When a pool cleaner is lifted out, the water inside must escape through its side walls. While the pump runs, the same openings must stay shut. Each group of openings needs one non-return valve.

- The wall is 3.2 mm thick and nearly upright.
- Three slots, each 22 mm wide and 7.5 mm high, lie one above the other. Their centres are 8.5, 18.5 and 28.5 mm below a line through two 3.6 mm holes.
- Those holes are 16 mm apart, centred over the slots, and are there to hold the valve.
- Pump suction reaches 5 kPa. The draining water has a head of about 150 mm at first.
- It is fitted from outside by hand, without tools.
- Chlorinated water and sun.
- 80,000 a year.

Even a head of 150 mm pushes with only about 0.7 N on the three slots, so the valve must bend at a touch. A flat silicone flap 1.5 mm thick does this without a hinge or spring, and suction pulls it back against the wall.

It measures 28 × 39 mm and laps the slots by 3 mm at the sides and below. Under 5 kPa it only has to bridge 7.5 mm, the height of one slot.

Two studs are moulded on. Their 3.5 mm necks fill the wall's thickness, and 5 mm barbs with tapered tips are pulled through the holes and hold behind them. Two studs also stop the flap from turning off its slots.

Each tip runs on into a tail 3 mm thick and 9 mm long. The tips alone reach only 2.8 mm ahead of the shoulder, less than the 3.2 mm wall, so nothing would come through to grip, and a push from outside thickens the soft studs and jams them in their 3.6 mm holes. The tail is threaded in from outside, and fingers inside the open body pull on the 6 mm that come through. A tail of 12 mm would be easier to hold, but would run into a rib of the screen under the motors; 9 mm ends half a millimetre short of it. The flaps go on before the drive unit, whose case lies 3 mm above the tails on its side, and before the screen, which ends less than 4 mm from the wall. Either would keep the fingers out.

The mould parts at the outer face, so no flash lies on the sealing side. The barbs are soft enough to strip out of the core without slides.

CAD program (CadQuery, mm):

```python
"""Drain flap. The pump sucks it shut; out of the pool, the water in the body pushes it open. It hangs on two barbed studs, which stand on the x axis; y points up the wall, and z out of it."""

import cadquery as cq

body_t = 3.2
valve_z = 34
valve_slot = (22, 7.5)
valve_t = 1.5
valve_lap = 3
valve_stud_d = 3.5
valve_stud_y = 8
valve_stud_z = 62.5
valve_tail_d, valve_tail_l = 3, 9  # fingers inside the body pull the barbs through by these; longer ones would meet the screen's rib

valve_size = (valve_slot[0] + 2 * valve_lap, valve_stud_z - valve_z + valve_slot[1] / 2 + 2 * valve_lap + 1)

r, neck = valve_stud_d / 2, -body_t - 0.05
stud = (
    cq.Workplane("XZ")
    .polyline([
        (0, 0),
        (r, 0),
        (r, neck),
        (r + 0.75, neck),
        (r + 0.75, neck - 0.5),
        (valve_tail_d / 2, neck - 2.8),
        (valve_tail_d / 2, neck - 2.8 - valve_tail_l),
        (0, neck - 2.8 - valve_tail_l),
    ])
    .close()
    .revolve(360, (0, 0, 0), (0, 1, 0))
)
flap = (
    cq.Workplane("XY")
    .box(*valve_size, valve_t, centered=(True, True, False))
    .edges("|Z")
    .fillet(3)
    .translate((0, valve_lap + 1 - valve_size[1] / 2, 0))
    .union(stud.translate((-valve_stud_y, 0, 0)))
    .union(stud.translate((valve_stud_y, 0, 0)))
)

result = flap
```
